- Sets twelve arc magnets evenly in the rotor of a flooded motor while they are bonded, and stays in.
- Datum: the rotor's axis, z = 0 at the stator's front end.
- Steel ring: bore 32.4 mm. A flat disc closes it at z = 21.
- Magnets: 14 mm long, 1.5 mm thick, 22 degrees wide, at a pitch of 30 degrees. They lie against the ring's bore and must end level with the stator, at z = 0 and 14.
- Stator: 28 mm outside diameter, standing still inside.
- Runs at 3,000 rpm in fresh or salt water. The bond carries the torque.
- Each vehicle has four such motors; 80 cages a year.

The magnets pull toward each other and toward the steel, so they need stops in two directions until the adhesive sets. One ring with fingers does both. It must not carry flux, and its thin fingers would be slow to mill; PA12 printed from powder suits.

- The ring stands on the disc and fills z = 14 to 21. Its edge stops every magnet level with the stator.
- Twelve fingers, 1.8 mm wide, fit the gaps of about 2.07 mm between the magnets. They are 9 mm long: enough to keep the magnets parallel, while the front 5 mm stays open.
- The outside diameter is 32 mm, which leaves 0.2 mm all round for adhesive.
- The wall is 1.2 mm, so the bore clears the stator by 0.8 mm.

The part in build123d (millimetres):

```python
"""Magnet cage. A ring against the rotor's disc, with a finger between each two magnets."""

from build123d import *

STATOR_L = 14
POLES = 12
ROTOR_BORE = 32.4
DISC_Z = (21, 26)
MAGNET_ARC, CAGE_T, CAGE_FINGER = 22, 1.2, (1.8, 9)  # the cage spaces the magnets and stops them level with the stator
UP = (Align.CENTER, Align.CENTER, Align.MIN)


def rod(d, z0, z1, at=((0, 0),), mode=Mode.ADD):
    with Locations(*[(p[0], p[1], min(z0, z1)) for p in at]):
        Cylinder(d / 2, abs(z1 - z0), align=UP, mode=mode)


def bore(d, z0, z1, at=((0, 0),)):
    rod(d, z0, z1, at, Mode.SUBTRACT)


r, (width, length) = ROTOR_BORE / 2 - 0.2, CAGE_FINGER
with BuildPart() as part:
    rod(2 * r, STATOR_L - length, DISC_Z[0])
    bore(2 * (r - CAGE_T), STATOR_L - length, DISC_Z[0])
    with BuildSketch(Plane.XY.offset(STATOR_L)):
        Circle(r + 1)
        with PolarLocations(r, POLES, (MAGNET_ARC + 360 / POLES) / 2):
            Rectangle(4 * CAGE_T, width, mode=Mode.SUBTRACT)
    extrude(amount=-length, mode=Mode.SUBTRACT)

result = part.part
```
